x from the centre (left positive), y back from the robot's face, z up; mm.

- Job: closes a 52 wide chassis at z = 31, holds battery and electronics, forms the rear wall (y = 85 to 87).
- Chassis: M3 at x = ±21, z = 26; front posts rise at y = 2 to 9. Its rear wall has a notch 8.6 wide, open at the top and down to z = 18.7, for the door screw's boss, and three upright air slots each side, 3.6 apart about x = ±12, z = 24.5.
- Hood: inside 68 wide; rails leave z = 30.7 to 33.3. It slides on from the front with the camera in it, which reaches back to y = 9.2 in front of the bay.
- Pack: 69 to 72 x 37 x 20, drawn out rearward; balance plug parked beside it.
- Power board: M2 on 35 x 43 about (3, 43), underside z = 60; a tongue at its rear edge needs a rest at (0, 68); thermistor above the pack; plug reached from behind.
- Receiver: taped to the bay's right wall. Its leads and the regulator's go down into the chassis beside the bay, at y = 67 to 74.
- Transmitter: 7 x 22 x 17 at (28.5, 72), top z = 52, 6.35 socket at y = 78. Its cooling plate: M2 at x = 27, y = 20 and 44, z = 37.
- Aerial tube: 3.2, at (-28.5, 78), z = 58.
- Door: hollow, with air slots; M3 at z = 23, hook edge z = 73. Lid: M3 at x = ±14, z = 78.5.
- Cooling air must pass the pack. Ten yearly.

One print replaces a stack of brackets. I use PETG and stand the deck on its rear wall, so the battery bay rises as a tube and only its closed end has to bridge.

The bay is 38 x 21 mm inside, 1 mm more than a swollen pack each way, with 1.6 mm walls. A shallow groove in its floor takes a pull ribbon. The bay sits 3 mm left of centre, which leaves more room on the right for the pocket that holds the balance plug.

The plate is 2 mm thick and 67.4 mm wide, so its edges run between the hood's rails. It is forked at the front to pass the chassis posts.

Posts for the board and the cooling plate have 45 degree ramps behind them, because they stick out sideways during printing. A hatch 44 mm wide gives fingers access to the battery plug. Air for the pack comes in through the door's slots and the bay's open end, and leaves by slots in the bay's roof. The rear wall's side slots and the inlets in the plate's overhanging edges open beside the bay, and air the electronics there.

The part in build123d (millimetres):

```python
"""Deck. Lid of the chassis, battery bay, board shelf and rear wall in one print."""

import math
from build123d import *

SIDES = (1, -1)  # left, right
PLAY = 0.3
M3_CLEAR, M3_INSERT, M3_DEPTH = 3.4, 4, 5.5
M2_INSERT = 3
M2_DEPTH = 4.5
BOSS_D = 8
BOSS_L = 7
DRIVE_Y = 19.5
BODY_W = 72
BODY_Z0 = 29.5
BODY_Z1 = 85
BODY_L, WALL = 87, 2
INNER_X, ROOF_Z, BACK_Y = BODY_W / 2 - WALL, BODY_Z1 - WALL, BODY_L - WALL
FACE_SCREW_X = 21
ROOF_SCREW_X = 14
ROOF_SCREW_Z = 78.5
CHASSIS_W = 52
CHASSIS_Z1 = 31
CHASSIS_WALL = 2.4
SERVO_PLAY = 0.5
CHASSIS_X = CHASSIS_W / 2
REAR_SCREW_Z = 26
SERVO_L = 40.5
SERVO_AXIS = 10.25
SERVO_MID = SERVO_L / 2 - SERVO_AXIS
SERVO_Y = DRIVE_Y + SERVO_MID
NOTCH_Y0, NOTCH_Y1 = (SERVO_Y + way * (SERVO_L + SERVO_PLAY) / 2 for way in (-1, 1))
DECK_T, BAY_WALL, BAY_X, BAY_Y, BAY_PLAY = 2, 1.6, 3, 11.7, 3
PACK_W = 35
PACK_H = 18
RIBBON_GROOVE = (14, 0.4)
DECK_X, DECK_Z = INNER_X - PLAY, CHASSIS_Z1 + DECK_T
BAY_W, BAY_H = PACK_W + BAY_PLAY, PACK_H + BAY_PLAY
BAY_SIDE, BAY_Z = BAY_X - BAY_W / 2 - BAY_WALL, DECK_Z + BAY_H
SHELF_X, SHELF_Z = 2 * BAY_X - BAY_SIDE, BAY_Z + BAY_WALL
HATCH_W, HATCH_Z, APRON_Z, APRON_R = 44, 73, 18, 3
PARK_W = 5.6
PARK_H = 13
PARK_L = 10
PARK_WALL = 1.2
PARK_STEP = 1
SLOT_X, SLOT_Y0, SLOT_Y1 = CHASSIS_WALL - CHASSIS_X, 58, 78  # for the leads that go down into the chassis
VENT_W, VENT_PITCH = 2, 3.6
VENT_X, VENT_L, VENTS, VENT_ROWS = 29, 6, 4, (44, 72)
TAIL_VENT_X, TAIL_VENT_Z, TAIL_VENT_L, TAIL_VENTS = 12, 24.5, 9, 3
BAY_VENT_Y, BAY_VENT_L, BAY_VENTS = 36, 26, 7
INLET_X, INLET_Y, INLET_W, INLET_L, INLET_STEP = 29.2, 68, 4.4, 13, 15
DOOR_SCREW_Z = 23
HOOK_W = 18
HOOK_LAP = 1.6
AERIAL_X = 28.5
AERIAL_Y = 78
SENDER_SIZE, SENDER_Y, SENDER_Z, CRADLE_W = (7, 22, 17), 72, 52, 3
SMA_HOLE = 7
TUBE_D = 3.2
TUBE_Z = 58
TUBE_GRIP = 6
AERIAL_HOLE = 2
FOOT_Z = 37
FOOT_SCREW_X = 27
FOOT_SCREWS = (20, 44)
SPREADER_X = AERIAL_X + SENDER_SIZE[0] / 2
BOARD_L = 50
BOARD_HOLES = (35, 43)
BOARD_X, BOARD_Y, BOARD_Z, BOARD_POST = BAY_X, 43, 60, 6
TONGUE_POST = 3
BOARD_SCREWS = [(i * BOARD_HOLES[0] / 2, j * BOARD_HOLES[1] / 2) for i in (-1, 1) for j in (-1, 1)]
REARWARD = Rot(-90, 0, 0)


def across(y):
    """The plane at y, seen from the front: sketch in x and z, extrude toward the front."""
    return Plane.XZ.offset(-y)


def span(u0, u1, v0, v1):
    """A rectangle between two pairs of bounds, for the open sketch."""
    return Pos((u0 + u1) / 2, (v0 + v1) / 2) * Face.make_rect(abs(u1 - u0), abs(v1 - v0))


def tail_vents():
    """Upright slots through the apron, in line with those in the chassis' tail."""
    with BuildSketch(across(BODY_L)) as slots:
        with Locations([(side * TAIL_VENT_X, TAIL_VENT_Z) for side in SIDES]):
            with GridLocations(VENT_PITCH, 1, TAIL_VENTS, 1):
                SlotOverall(TAIL_VENT_L, VENT_W, rotation=90)
    return slots.sketch


def ramped_post(x, y, z0, z1, width):
    """A square post with a 45 degree ramp behind it, which carries it as the deck is printed."""
    half, rise = BOARD_POST / 2, z1 - z0
    with BuildPart() as part:
        with BuildSketch(Plane.YZ.offset(x)) as section:
            with Locations((y, z0)):
                Polygon((-half, 0), (half + rise, 0), (half, rise), (-half, rise), align=None)
        extrude(section.sketch, width / 2, both=True)
    return part.part


bosses = [(0, DOOR_SCREW_Z), *[(side * ROOF_SCREW_X, ROOF_SCREW_Z) for side in SIDES]]
sender_y0, sender_z0 = SENDER_Y - SENDER_SIZE[1] / 2, SENDER_Z - SENDER_SIZE[2]
with BuildPart() as part:
    with BuildSketch(across(BODY_L)) as wall:  # rear wall, with an apron over the chassis
        add(span(-DECK_X, DECK_X, BODY_Z0, ROOF_Z - PLAY))
        add(span(-CHASSIS_X, CHASSIS_X, APRON_Z, BODY_Z0))
        fillet(wall.vertices().group_by(Axis.Y)[0], APRON_R)
        with Locations([(side * VENT_X, z) for side in SIDES for z in VENT_ROWS]):
            with GridLocations(1, VENT_PITCH, 1, VENTS):
                SlotOverall(VENT_L, VENT_W, mode=Mode.SUBTRACT)
        with Locations([(side * FACE_SCREW_X, REAR_SCREW_Z) for side in SIDES]):
            Circle(M3_CLEAR / 2, mode=Mode.SUBTRACT)
        add(span(-HATCH_W / 2, HATCH_W / 2, SHELF_Z, HATCH_Z), mode=Mode.SUBTRACT)  # hatch to the battery's plug
    extrude(amount=WALL)
    extrude(tail_vents(), WALL, mode=Mode.SUBTRACT)
    with BuildSketch(Plane.YZ):  # slope for the door's hook
        Polygon((BACK_Y, HATCH_Z), (BACK_Y + HOOK_LAP, HATCH_Z), (BACK_Y, HATCH_Z + HOOK_LAP), align=None)
    extrude(amount=HOOK_W / 2 + PLAY, both=True, mode=Mode.SUBTRACT)
    with BuildSketch(Plane.XY.offset(CHASSIS_Z1)):  # deck plate; its fork takes the chassis' front posts and the camera
        add(span(-DECK_X, DECK_X, WALL + PLAY, BACK_Y))
        add(span(-CHASSIS_X - PLAY, CHASSIS_X + PLAY, 0, NOTCH_Y0 + PLAY), mode=Mode.SUBTRACT)
        add(span(SLOT_X, BAY_SIDE, SLOT_Y0, SLOT_Y1), mode=Mode.SUBTRACT)
        with Locations((0, INLET_Y)):  # air inlets, where the deck stands out over the chassis
            with GridLocations(2 * INLET_X, INLET_STEP, 2, 2):
                RectangleRounded(INLET_W, INLET_L, VENT_W / 2, mode=Mode.SUBTRACT)
    extrude(amount=DECK_T)
    with BuildSketch(across(BACK_Y)):  # bay
        add(span(BAY_SIDE, SHELF_X, DECK_Z, SHELF_Z))
    extrude(amount=BACK_Y - BAY_Y + BAY_WALL)
    with BuildSketch(across(BODY_L)):  # its room, with a groove for the pull ribbon
        add(span(BAY_X - BAY_W / 2, BAY_X + BAY_W / 2, DECK_Z, BAY_Z))
        add(span(BAY_X - RIBBON_GROOVE[0] / 2, BAY_X + RIBBON_GROOVE[0] / 2, DECK_Z - RIBBON_GROOVE[1], DECK_Z))
    extrude(amount=BODY_L - BAY_Y, mode=Mode.SUBTRACT)
    with BuildSketch(Plane.XY.offset(BAY_Z)):  # the air that has passed the pack rises to the board's thermistor
        with Locations((BAY_X, BAY_VENT_Y)):
            with GridLocations(VENT_PITCH, 1, BAY_VENTS, 1):
                SlotOverall(BAY_VENT_L, VENT_W, rotation=90)
    extrude(amount=BAY_WALL, mode=Mode.SUBTRACT)
    with BuildSketch(across(BACK_Y)):  # pocket for the balance plug
        add(span(BAY_SIDE - PARK_W - PARK_WALL, BAY_SIDE, BAY_Z - PARK_H - PARK_WALL, SHELF_Z))
    extrude(amount=PARK_L + PARK_WALL - WALL)
    with BuildSketch(Plane.YZ.offset(BAY_SIDE)):  # the plug's nose lies on the step in its floor
        with Locations((BODY_L - PARK_L, BAY_Z - PARK_H)):
            Polygon((0, PARK_STEP), (PARK_L / 2, PARK_STEP), (PARK_L / 2 + PARK_STEP, 0), (PARK_L, 0), (PARK_L, PARK_H), (0, PARK_H), align=None)
    extrude(amount=-PARK_W, mode=Mode.SUBTRACT)
    with BuildSketch(across(BACK_Y)):  # cradle: the transmitter lies between a ledge and a wing
        add(span(SHELF_X, SHELF_X + CRADLE_W, DECK_Z, sender_z0 - PLAY))
        add(span(SHELF_X, SPREADER_X - PLAY, SENDER_Z + PLAY, SENDER_Z + PLAY + BAY_WALL))
    extrude(amount=BACK_Y - sender_y0)
    with BuildSketch(Plane.XY.offset(SENDER_Z + PLAY)):
        with Locations((AERIAL_X, AERIAL_Y)):  # the SMA socket slides in from the side; the mouth flares at 45 degrees
            Circle(SMA_HOLE / 2)
            flare = SMA_HOLE / 2 * math.sqrt(0.5)
            Polygon((-flare, -flare), (SMA_HOLE / 2, -2 * flare - SMA_HOLE / 2), (SMA_HOLE / 2, SMA_HOLE / 2), (0, SMA_HOLE / 2), align=None)
    extrude(amount=BAY_WALL, mode=Mode.SUBTRACT)
    add([ramped_post(BOARD_X + u, BOARD_Y + v, SHELF_Z, BOARD_Z, BOARD_POST) for u, v in BOARD_SCREWS])
    add(ramped_post(0, BOARD_Y + BOARD_L / 2, SHELF_Z, BOARD_Z, TONGUE_POST))
    add([ramped_post(FOOT_SCREW_X, y, DECK_Z, FOOT_Z, 2 * (FOOT_SCREW_X - SHELF_X)) for y in FOOT_SCREWS])
    with Locations([(BOARD_X + u, BOARD_Y + v, BOARD_Z) for u, v in BOARD_SCREWS] + [(FOOT_SCREW_X, y, FOOT_Z) for y in FOOT_SCREWS]):
        CounterSinkHole(M2_INSERT / 2, M2_INSERT / 2 + PLAY, M2_DEPTH, 90)
    with BuildSketch(across(BACK_Y)):  # bosses for the door and the lid
        with Locations(bosses):
            Circle(BOSS_D / 2)
    extrude(amount=BOSS_L - WALL)
    with Locations([Pos(x, BODY_L, z) * REARWARD for x, z in bosses]):
        CounterSinkHole(M3_INSERT / 2, M3_INSERT / 2 + PLAY, M3_DEPTH, 90)
    with BuildSketch(Plane.XY.offset(TUBE_Z - WALL)):  # socket for the aerial tube
        with Locations((-AERIAL_X, AERIAL_Y)):
            Circle(TUBE_D)
        add(span(-AERIAL_X - TUBE_D, -AERIAL_X + TUBE_D, AERIAL_Y, BACK_Y))
    extrude(amount=WALL + TUBE_GRIP)
    with Locations((-AERIAL_X, AERIAL_Y, TUBE_Z + TUBE_GRIP)):
        CounterBoreHole(AERIAL_HOLE / 2, (TUBE_D + PLAY) / 2, TUBE_GRIP, WALL + TUBE_GRIP)

result = part.part
```
